At the end of its outward stroke a slide with two air pistons must stop softly. Each piston gets one bumper, which travels with the rod.

- It sits on a 6 mm rod, in front of a 10 mm flange, and must stay there without fasteners.
- It strikes the flat end of a cover, 12.2 mm across with a 6.1 mm hole.
- With the table exactly 20 mm out, flange and cover are 3.4 mm apart. The stop must come between 20 and 21 mm, also at 7 bar.
- The two together take 0.055 J on top of 158 N of air thrust. Keep the peak under 300 N on each cover.
- The bore around it is 12.3 mm wide, and air enters from its wall right beside the bumper.
- Temperature -20 to 70 °C; 10,000 a year.

The stop's position leaves little choice of thickness. A 3 mm ring touches the cover 0.4 mm past the 20 mm stroke, and 7 bar squeezes it by another 0.16 mm, still inside the limit.

I mould it in TPU. With a modulus of about 30 MPa, a ring of 10 x 6 x 3 mm has 50 mm² of face and a rate of some 500 N/mm. The pair then takes 0.055 J and the thrust with a peak of 526 N, or 263 N on each cover, and is crushed by half a millimetre.

At 10 mm outside it matches the flange behind it and leaves 1.15 mm all round for the air. The hole is moulded at 5.7 mm, so the ring grips the 6 mm rod and stays against its flange. Cold stiffens TPU, so the peak at -20 °C has to be tested.

CAD program (OpenSCAD, mm):

```openscad
// Inner bumper 12. Grips the rod ahead of the piston

$fn = 96;

rod_d = 6;
inner_bumper = [10, 3];  // diameter and thickness
rubber_grip = 0.3;  // interference of the bumpers
eps = 0.01;

outer_d = inner_bumper[0];
inner_d = rod_d - rubber_grip;
length = inner_bumper[1];

difference() {
    cylinder(d = outer_d, h = length);
    translate([0, 0, -eps])
        cylinder(d = inner_d, h = length + 2 * eps);
}
```
